Solder joints on the underside of a toy's circuit board face a soft lithium pouch battery. If a joint pierced the foil in a fall, the battery could catch fire. This part lies between them.

- Battery face: 17 by 20 mm, its edges rounded to 1.2 mm.
- Space from the battery's face to the board: 2.8 mm, most of it needed by a foam pad that sticks to this part's top.
- The battery goes into a bay with 0.5 mm free at each side; nothing may catch on the walls.
- It must insulate, and stay in place for the toy's life.
- Needed: 200,000 a year, applied by hand.

The foil needs a hard, insulating skin that takes almost no height. PET film 0.25 mm thick resists a solder point and leaves 2.55 mm for the pad. It is self-adhesive, so the worker peels it and lays it on.

At 16 by 19 mm it stops 0.5 mm inside the battery's outline all round. It covers the flat of the face and part of the rounded edges, but cannot overhang and catch in the bay. The corners have a 1 mm radius, so they are less apt to lift, and a steel-rule die cuts the outline in one stroke.

The part in build123d (millimetres):

```python
"""Cell liner."""

from build123d import *

CELL_W = 17
CELL_L = 20
LINER_W, LINER_L, LINER_T = CELL_W - 1, CELL_L - 1, 0.25  # a hard film that keeps the solder joints off the pouch
FOAM_CORNER_R = 1

with BuildPart() as liner:
    with BuildSketch():
        RectangleRounded(LINER_W, LINER_L, FOAM_CORNER_R)
    extrude(amount=LINER_T)

result = liner.part
```
